A motor needs a plate for its ratings and serial number that stays legible and fixed for the motor's life. It lies flat on four bosses on top of the finned housing. Taking the middle of the four as datum, their M3 threads are at ±19.5 mm across the motor and ±14.75 mm along it. The screws are pan-head, 5.6 mm across the head. Standing fins leave 42 mm along the motor; across it, keep within 50 mm. The housing reaches about 110 °C and is hosed down. The only load is the screws' clamping. We use 2,000 a year.

At 110 °C and under water jets, a screwed metal plate is safer than a glued label. I use 1 mm sheet of 5052-H32, which resists water without a coating. It is laser-cut, holes first, so this quantity needs no punch.

The outline is 46 × 36.5 mm. That puts each hole 3.5 mm from two edges, so the 5.6 mm screw heads stay wholly on the plate, and it leaves over 5 mm of the free length between the fins. The four holes are 3.4 mm, which gives the M3 screws 0.4 mm of play for the bosses' positions. Corners are rounded to 2.5 mm so that they don't catch hands or cloths.

A blank plate would show neither ratings nor serial number, so both are laser-engraved in its top face, 0.1 mm deep, before it is fitted. Four lines give 4.5 N m at 3,000 rpm; 1.4 kW and IP65; 175 V AC and 5.7 A; and the serial number. Even the small letters are over 2 mm high, and the text stays over 1 mm clear of the screw heads. The number in the program is a sample: the laser gives each plate its own motor's.

CAD program (build123d, mm):

```python
"""Rating plate."""

from build123d import *

PLATE_W = 46
PLATE_L = 36.5
PLATE_T = 1
PLATE_EDGE = 3.5
PLATE_CORNER = 2.5
PLATE_TEXT = ("4.5 N m  3000 rpm", "1.4 kW  IP65", "175 V AC  5.7 A", "No. 00001")  # the last line is each motor's own number
TEXT_SIZE = 4.2  # makes the small letters over 2 mm high
TEXT_PITCH = 5.5
TEXT_DEPTH = 0.1
CLEARANCE = {3: 3.4, 5: 5.5}  # ISO 273
SMALL = 3
PLATE_HOLES = [(i * (PLATE_W / 2 - PLATE_EDGE), k * (PLATE_L / 2 - PLATE_EDGE)) for i in (-1, 1) for k in (-1, 1)]

with BuildPart() as plate:
    with BuildSketch():
        RectangleRounded(PLATE_W, PLATE_L, PLATE_CORNER)
        with Locations(*PLATE_HOLES):
            Circle(CLEARANCE[SMALL] / 2, mode=Mode.SUBTRACT)
    extrude(amount=PLATE_T)

    # laser-engraved ratings and serial number
    with BuildSketch(Plane.XY.offset(PLATE_T)):
        for row, line in enumerate(PLATE_TEXT):
            with Locations((0, ((len(PLATE_TEXT) - 1) / 2 - row) * TEXT_PITCH)):
                Text(line, TEXT_SIZE)
    extrude(amount=-TEXT_DEPTH, mode=Mode.SUBTRACT)

result = plate.part
```
